Swings a yarn guide 42° each way, and lets it slip when it is blocked or folded.

- Datum: its own upright axis; heights above the table.
- Link: moves 13 mm in a straight line; its PA6 fork has a slot 4.2 mm wide, from 2.9 to 5.9 mm high.
- Guide holder: an acetal drum of ø12, from 10.85 to 20.9 mm high, on which this part turns. It has a V notch in its side.
- A 4 mm steel ball rests in that notch, its centre 7.0 mm from the axis and 18.4 mm high. It must move outward 1 mm to slip.
- A coil spring, ø3.8 and 8 mm long when fitted, pushes the ball inward with 9 N.
- Ceiling: 21.2 mm, with a ring that stops the ball from rising.
- Torque: about 120 N·mm before the ball slips, or 17 N from the link.
- 50,000 a year; ball and spring go in by hand.

Stroke and swing fix the lever: 6.5/sin 42° = 9.7 mm from the axis to the pin.

- **Pin:** ø4, reaching down to 3.2 mm so that it fills all but 0.3 mm of the fork's height. Above the fork it thickens to ø6.
- **Ring:** bore 12.2 mm and wall 2 mm, about 10 mm high, so it stays square on the drum.
- **Pocket:** a radial trough 4.2 mm wide, open at the top. Ball and spring drop in from above, and the ceiling's ring then keeps the ball down. Its walls are 1.6 mm, and its closed outer end backs the spring.
- **Layout:** the trough stands 75° round from the pin.

The part is moulded in acetal, which slides well in the link's nylon fork; on the drum it turns only when the guide slips. Pocket and bore both lie along the draw, so a plain two-plate mould makes it.

CAD program (FreeCAD, mm):

```python
"""Rocker. Turns on the holder's drum and swings it through the detent"""

import FreeCAD as App
import Part
from FreeCAD import Vector
from math import radians, sqrt, tan

draft = 1
end_play = 0.3
snug = 0.05
close_play = 0.2  # in the guide's drive, whose lever magnifies it
post_d = 6
hub_top = 21.2
boss_wall = 1.6
web = 2
wire_z = 6.35
plate_t = 4
brace_h = 2.5
rocker_r = 9.7
link_z = 2.9
link_t = 3
pin_d, pin_z, pin_floor = 4, 3.2, 1.5
drum_d, notch_r, ball_d, detent_angle = 12, 4.2, 4, -75
spring_d = 3.8
spring_wire = 0.5
spring_l = 8
ball_z = hub_top - end_play - ball_d / 2 - 0.5
ball_r = notch_r + sqrt(2) * ball_d / 2
spring_r = ball_r + sqrt(ball_d**2 - (spring_d - 2 * spring_wire) ** 2) / 2
fine = tan(radians(draft / 2))  # bearings and pilots have half the draft


def boss(d, tip, root, lean):
    """A round boss along z, d across at its tip and drafted toward its root."""
    h = abs(root - tip)
    return Part.makeCone(d / 2, d / 2 + h * lean, h, Vector(0, 0, tip), Vector(0, 0, root - tip))


def cored(d, floor, mouth, lean):
    """A moulded hole, d across at its floor and drafted toward its mouth."""
    return boss(d, floor, mouth, lean)


def pin(d, start, end):
    """A plain round seat along z."""
    return Part.makeCylinder(d / 2, end - start, Vector(0, 0, start))


def rectangle(x, z, length, width):
    """A level rectangular wire, centred on (x, 0, z)."""
    a, b = length / 2, width / 2
    return Part.makePolygon([
        Vector(x - a, -b, z),
        Vector(x + a, -b, z),
        Vector(x + a, b, z),
        Vector(x - a, b, z),
        Vector(x - a, -b, z),
    ])


def trough(inset=0, taper=draft / 2):
    """The rocker's pocket for ball and spring, open at the top and turned by detent_angle from the pin, which lies on +x"""
    floor = ball_z - ball_d / 2 - snug + inset
    height = hub_top - end_play - floor
    end = spring_r + spring_l - inset
    length, width = end - notch_r, ball_d + close_play - 2 * inset
    spread = 2 * height * tan(radians(taper))
    middle = (notch_r + end) / 2
    lower = rectangle(middle, floor, length, width)
    upper = rectangle(middle, floor + height, length + spread, width + spread)
    return Part.makeLoft([lower, upper], True, True).rotated(Vector(0, 0, 0), Vector(0, 0, 1), detent_angle)


under, top = wire_z + plate_t / 2 + brace_h + snug, hub_top - end_play
post = Vector(rocker_r, 0, 0)
rocker = (
    boss(drum_d + 2 * web + close_play, under, top, fine)
    .fuse(trough(-boss_wall))
    .fuse(boss(post_d, link_z + link_t + end_play, top, fine).translated(post))
    .fuse(pin(pin_d, pin_z, link_z + link_t + end_play).translated(post))
    .cut(cored(post_d - 2 * boss_wall, link_z + link_t + pin_floor, top, fine).translated(post))
    .cut(trough())
    .cut(cored(drum_d + close_play, top, under, fine))
    .removeSplitter()
)

result = rocker
Part.show(result)
```
